This crank turns the root of a prosthetic finger, 70.5° clockwise from open to shut. Its datum is the root axis, a 4.9 mm sleeve; angles run anticlockwise from straight ahead with the hand open. Push links act on a 3.45 mm pin at 9 mm, 188°, with up to 770 N directed at 67°. The finger's bracket takes the torque through a 3 mm dowel at x -7.75, z 10.83 mm. A fixed 2.75 mm pin at 7 mm, 240°, must stop the crank when open. Another link's eye, 2.2 mm in radius, turns 6 mm from the root axis at 40°, in the same 3.2 mm gap between two plates. The yearly number is 20, and the hand meets sweat and rain.

The plate has to fit a 3.2 mm gap, so it is 3 mm sheet. A hard tug gives 770 N × 7.7 mm = 6 N m, which leaves through the dowel as 6 / 0.0133 = 450 N.

The neighbouring eye limits the hub to a radius of 3.45 mm, which leaves 0.35 mm between them and a wall of just under 1 mm round the sleeve. That wall is the weak place: I estimate 800 MPa there, still to be tested. It calls for hard-rolled 301, which yields at about 950 MPa.

The outline runs from the hub to the push pin and on to the dowel, with 3 mm radii round both and a 2 mm fillet in the inner corner. A toe reaches 8.6 mm from the axis, and its straight edge lands on the stop pin. The blank is laser-cut and its three holes are reamed in one jig, tight on the dowel and free on the other two.

The part in FreeCAD (millimetres):

```python
"""Crank, drawn flat: the root axis is at the origin, x points straight ahead, and y is the brief's z."""

import FreeCAD as App
import Part
from FreeCAD import Vector
from math import acos, asin, atan2, cos, degrees, radians, sin


def polar(r, angle, at=Vector(0, 0, 0)):
    return at + Vector(r * cos(radians(angle)), r * sin(radians(angle)), 0)


def bearing(a, b):
    return degrees(atan2(b.y - a.y, b.x - a.x))


SEAT_PLAY = 0.04  # half of it is left between the toe and the stop pin
PIN_D = 3  # the dowel
STEEL_GRIP = 0.01
PIN_PLAY = 0.05
SLEEVE_D = 4.9
SHEET = 3
PUSH_RIVET, ANCHOR_RIVET = (3.5, 2.5), (2.8, 2)  # the holes for a shouldered rivet's body and for its necks
NECK_LEAN = 30
PIVOT_A = Vector(0, 0, 0)
CRANK_PIN, CRANK_R = polar(9, 188), (3.45, 3)  # and the crank's radii round A and round its pins
CRANK_BLEND = 2  # in the corner between its arms, clear of the other link's eye
HORN_PIN = (-2.9, 13)
STOP_PIN_R, TOE_R = 7, 8.6  # the open stop: the crank's toe lands on the fixed pin
TEETH_TILT = 23


def outline(*points):
    """A plate with straight sides through the points."""
    return Part.Face(Part.makePolygon(list(points) + [points[0]])).extrude(Vector(0, 0, SHEET))


def tangent(a, ra, b, rb, side):
    """The ends of the tangent from one circle to the next, on the right (-1) or on the left (1)."""
    angle = bearing(a, b) + side * degrees(acos((ra - rb) / a.distanceToPoint(b)))
    return polar(ra, angle, a), polar(rb, angle, b)


def meet(a, b, c, d):
    """The point where the line through a and b crosses the line through c and d."""
    u, v = b - a, d - c
    return a + u * ((c - a).cross(v).z / u.cross(v).z)


def turned_by(point, angle, at=Vector(0, 0, 0)):
    return polar(point[1], angle + 90, polar(point[0], angle, at))


HORN = turned_by(HORN_PIN, TEETH_TILT)
STEEL_BORE = SLEEVE_D + PIN_PLAY
CRANK_HOLES = [(PIVOT_A, STEEL_BORE), (CRANK_PIN, PUSH_RIVET[0]), (HORN, PIN_D - STEEL_GRIP)]

toe = 270 - NECK_LEAN - degrees(asin((ANCHOR_RIVET[0] - PIN_PLAY + SEAT_PLAY) / 2 / STOP_PIN_R))

# the two arms, with a sharp corner between them
a_in, pin_a_in = tangent(PIVOT_A, CRANK_R[0], CRANK_PIN, CRANK_R[1], -1)
a_out, pin_a_out = tangent(PIVOT_A, CRANK_R[0], CRANK_PIN, CRANK_R[1], 1)
pin_horn_in, horn_in = tangent(CRANK_PIN, CRANK_R[1], HORN, CRANK_R[1], -1)
pin_horn_out, horn_out = tangent(CRANK_PIN, CRANK_R[1], HORN, CRANK_R[1], 1)
corner = meet(a_in, pin_a_in, pin_horn_in, horn_in)
plan = Part.Wire([
    Part.Arc(a_out, polar(CRANK_R[0], bearing(CRANK_PIN, PIVOT_A), PIVOT_A), a_in).toShape(),
    Part.LineSegment(a_in, corner).toShape(),
    Part.LineSegment(corner, horn_in).toShape(),
    Part.Arc(horn_in, polar(CRANK_R[1], bearing(CRANK_PIN, HORN), HORN), horn_out).toShape(),
    Part.LineSegment(horn_out, pin_horn_out).toShape(),
    Part.Arc(pin_horn_out, polar(CRANK_R[1], toe, CRANK_PIN), pin_a_out).toShape(),
    Part.LineSegment(pin_a_out, a_out).toShape(),
])
crank = Part.Face(plan).extrude(Vector(0, 0, SHEET))
middle = corner + Vector(0, 0, SHEET / 2)
crank = crank.makeFillet(CRANK_BLEND, [e for e in crank.Edges if e.CenterOfMass.distanceToPoint(middle) < 0.001])

# the toe
crank = crank.fuse(outline(PIVOT_A, polar(TOE_R, toe), polar(CRANK_R[1], toe, CRANK_PIN), CRANK_PIN)).removeSplitter()

for centre, d in CRANK_HOLES:
    crank = crank.cut(Part.makeCylinder(d / 2, SHEET + 2, centre - Vector(0, 0, 1)))

result = crank
Part.show(result)
```
